This part is the long middle piece of the rod that keeps a robot's wrist level.

- The ball joints at the two ends are 1,235 mm apart, centre to centre.
- At each end a steel threaded plug lies between joint and rod. Its shoulder is 22 mm across and 76 mm from the joint's centre. From there a spigot of 15.7 mm, 14 mm long, points toward the middle. The plugs stay on for good.
- The rod is pulled and pushed with up to 1 kN. It must not buckle, with a safety of four.
- The forearm passes close by: the rod has a space 24 mm across round its axis.
- It moves with the arm, so weight counts.
- Need: 120 a year.

Pushing decides the section. A tube puts its metal where it resists buckling, and takes the spigots in its bore. Precision tube of 20 × 16 mm has a second moment of 4,637 mm⁴. Between joints 1,235 mm apart it buckles at π² × 210,000 × 4,637 / 1,235² = 6.3 kN, six times the load, and it stays within the 24 mm space.

The length is what the plugs leave: 1,235 − 2 × 76 = 1,083 mm. The tube is sawn to that and needs no other work.

S235 suits because the plugs are welded in. The 2 mm wall takes a TIG seam, and the plug's shoulder stands 1 mm outside the tube all round, which gives the seam a corner to lie in. The rod weighs just under 1 kg.

CAD program (FreeCAD, mm):

```python
"""Upper rod."""

import FreeCAD as App
import Part
from FreeCAD import Vector

FOREARM = 1235
UPPER_TUBE = 20
ROD_BORE = 16
ROD_PLUG = 14
ROD_START = 62


def tube(bore, outside, z0, z1):
    base = Vector(0, 0, z0)
    return Part.makeCylinder(outside / 2, z1 - z0, base).cut(Part.makeCylinder(bore / 2, z1 - z0, base))


UPPER_ROD = FOREARM - 2 * (ROD_START + ROD_PLUG)

result = tube(ROD_BORE, UPPER_TUBE, 0, UPPER_ROD)
Part.show(result)
```
